Fitters reach the wrist motors of a robot through an opening above and one below the forearm. This part closes either of them. Users also want to fix their own hose or torch cable to it, with a clamp held by two M4 screws 60 mm apart along the forearm; allow 100 N of pull.

Centre of the opening is the datum. The window in the forearm is 120 long and 60 wide, in a milled flat about 158 x 94. Threads for M4 screws are at -68, 0 and +68 along it, 38 to each side. A rubber sheet, 1 mm thick when squeezed, lies between and seals the whole area.

The forearm moves fast at the end of the arm. Weld spatter lands here. Make 600 a year.

The plate has to be light, flat enough to squeeze a gasket, and thick enough to hold a thread. I cut it by laser from 5052-H32 sheet, tap it and paint it.

Its outline is 150 x 88 with 6 mm corners. That covers the window by 15 at the ends and 14 at the sides, and stays within the milled flat. Six 4.5 mm holes take M4 button heads.

The clamp's threads set the thickness. In 4 mm of plate an M4 thread has nearly six turns, plenty for 100 N, so no nuts or inserts are needed on the inside. The two threads lie on the centreline, 30 to each side of the middle, and go right through; the gasket behind closes them. But that is bare rubber: spatter in an open thread can burn it, and a screw that reaches more than 4 mm into the plate can pierce it. So an M4 x 4 set screw fills each thread until a clamp is fitted, flush with the plate and held by low-strength threadlocker, since it bears on nothing and would shake loose, and the clamp's screws may be no longer than what they clamp plus 4 mm. The plate is the same either way round, so it can't be fitted wrongly.

CAD program (CadQuery, mm):

```python
"""Access plate."""

import cadquery as cq

CLEARANCE = {3: 3.4, 4: 4.5, 5: 5.5, 6: 6.6, 8: 9, 10: 11, 12: 13.5, 16: 18}
ACCESS_L, ACCESS_W, ACCESS_T = 150, 88, 4

part = (
    cq.Workplane("XY")
    .rect(ACCESS_L, ACCESS_W)
    .extrude(ACCESS_T)
    .edges("|Z")
    .fillet(6)
)

# clearance holes of the access screws
part = (
    part.faces(">Z")
    .workplane(origin=(0, 0, ACCESS_T))
    .rarray((ACCESS_L - 14) / 2, ACCESS_W - 12, 3, 2)
    .hole(CLEARANCE[4])
)

# for a user's cable clamp; until then an M4 x 4 set screw fills each
part = (
    part.faces(">Z")
    .workplane(origin=(0, 0, ACCESS_T))
    .pushPoints([(-30, 0), (30, 0)])
    .hole(4)
)

result = part
```
